Hot discharge gas comes down a 7.94 mm pipe and must get into an upper tube of a finned coil. Your part makes that connection. Measure from the centre of the coil tube's open mouth, which faces sideways out of the cabinet.

- Coil tube: 8.03 mm bore; the joint is 6 mm deep.
- Pipe from above: ends 71 mm to the rear, 24 mm back inward and 29.5 mm up, pointing straight down. A slip coupling 12 mm long sits centred on that point.

Stay within 30 mm outward of the mouth, as a side panel hangs there. Both joints are torch brazed in the cabinet. The pressure cut-out stands at 23 bar. The refrigerant is R508B with some oil. 150 a year.

Soft copper refrigeration tube brazes to both neighbours and bends without filling. I keep the incoming pipe's size, 7.94 mm, which also slips into the coil tube's 8.03 mm bore with a brazing gap of 0.05 mm a side. The wall is 0.8 mm. At 23 bar its stress is 2.3 x 7.14 / 1.6 = 10 MPa.

The tube cannot turn straight up at the mouth and still meet a pipe that lies further inward. So it goes out, to the rear, back in, and then up, with three bends of 16 mm radius, twice the diameter. Its centre line runs 24.5 mm outside the mouth and its outer face at 28.5 mm, inside the limit.

Every joint needs a straight end. At the coil 14.5 mm is straight, of which 6 mm enters the tube. At the top it is 13.5 mm, with 6 mm in the coupling. The developed length is about 159 mm, bent from one piece.

The part in CadQuery (millimetres):

```python
"""Cooler stub. Its origin is the end in the coil tube, 6 inside the mouth; +Y points out of the cabinet, -X to the rear and +Z up."""

import math
import cadquery as cq

FRAME_W = 495
SIDE_Y = FRAME_W / 2
SHELF_PASS = (180, 195)
TUBE_PITCH = 30
ROW_TUBES = 10
ROW_PITCH = 22
ROWS = 4
LAST_ROW = ROWS - 1
FIN_X = (328 - ROWS * ROW_PITCH, 328)
FIN_Y = (-75, 215)
FIN_Z = (44, 344)
PASSES = [[(FIN_X[1] - ROW_PITCH * (row + 0.5), FIN_Z[0] + TUBE_PITCH * (k + 0.75 - row % 2 / 2)) for k in range(ROW_TUBES)] for row in range(ROWS)]
TUBE_END_Y, LINE_Y, SOCKET = FIN_Y[1] + 4, SIDE_Y - 4, 6
GAS_TUBE = (7.94, 0.8, 16)


def at_pass(row, k):
    """The first two points of a line that leaves a condenser tube."""
    x, z = PASSES[row][k]
    return [(x, TUBE_END_Y - SOCKET, z), (x, LINE_Y, z)]


COOLER_STUB = [*at_pass(LAST_ROW, 9), *[(SHELF_PASS[0], y, PASSES[LAST_ROW][9][1]) for y in (LINE_Y, SHELF_PASS[1])], (*SHELF_PASS, 351)]


def centre_line(points, radius):
    """Straights and tangent arcs through the corners."""
    corners, edges = [cq.Vector(*p) for p in points], []
    last = corners[0]
    for before, corner, after in zip(corners, corners[1:], corners[2:]):
        back, on = (before - corner).normalized(), (after - corner).normalized()
        half = back.getAngle(on) / 2
        start, end = corner + back * (radius / math.tan(half)), corner + on * (radius / math.tan(half))
        middle = corner + (back + on).normalized() * (radius / math.sin(half) - radius)
        edges += [cq.Edge.makeLine(last, start), cq.Edge.makeThreePointArc(start, middle, end)]
        last = end
    return cq.Wire.assembleEdges([*edges, cq.Edge.makeLine(last, corners[-1])])


def from_start(points):
    """The same line with its first point at the origin."""
    return [tuple(a - b for a, b in zip(p, points[0])) for p in points]


points = COOLER_STUB
stock = GAS_TUBE

d, wall, radius = stock
# The line leaves the origin along +Y
result = (
    cq.Workplane("ZX")
    .circle(d / 2)
    .circle(d / 2 - wall)
    .sweep(centre_line(from_start(points), radius))
)
```
